A driverless carrier squeezes between cart legs, and its emergency stop buttons must not be knocked by them. Each button therefore sits in a recess in the 3 mm aluminium skin, and the recess is your part.

The skin has a 63.5 mm round hole. The button is a standard 22 mm type for a 22.3 mm panel hole; its red head is 36 across and stands 18.5 above the panel it is mounted in. Its contact block, 30 square, clips on behind. With the skin's outer face as zero, the button's head must stay below zero, and no part of yours may stand more than 3 proud. Fingers must get at the head to press it and to twist it free. The background has to be yellow.

It takes hand blows, indoors. Each vehicle has two, so 800 a year.

I turn it from yellow acetal bar: the colour goes right through, so knocks don't show and nothing needs painting, and 800 a year don't pay for a mould.

The floor is 20 below the skin, which puts the button's head 1.5 under the surface. The recess is a cone, 61 wide at the mouth and 42 at the floor. Around the head's front edge that leaves over 9 mm for fingertips. The floor is 3 thick, with the 22.3 hole.

Outside, a 63 mm shank with an M63 x 1.5 thread passes through the skin and takes a plastic ring nut behind it, so no screws show. A rim of 68 covers the hole's edge and stands only 1.5 proud, with a chamfer so that a cart leg slides over it. Behind the thread the outside tapers to 48. The wall is thinnest just under the rim, about 1.7 mm before any thread, and the nut needs none there.

The part in build123d (millimetres):

```python
"""Stop cup."""

from build123d import *

CUP_D = 68
CUP_THREAD = 63
CUP_DEPTH = 20
CUP_FLOOR = 3


def half_section(*corners):
    """(radius, height) corners of a round piece."""
    with BuildSketch(Plane.XZ) as section:
        Polygon(*corners, align=None)
    return section.sketch


r, t, low = CUP_D / 2, CUP_THREAD / 2, -CUP_DEPTH - CUP_FLOOR
hole = 22.3 / 2  # panel hole to IEC 60947-5-1
with BuildPart() as cup:
    revolve(half_section((hole, low), (24, low), (t, -12), (t, 0), (r, 0), (r, 0.7), (r - 0.8, 1.5), (30.5, 1.5), (21, -CUP_DEPTH), (hole, -CUP_DEPTH)), Axis.Z)

result = cup.part
```
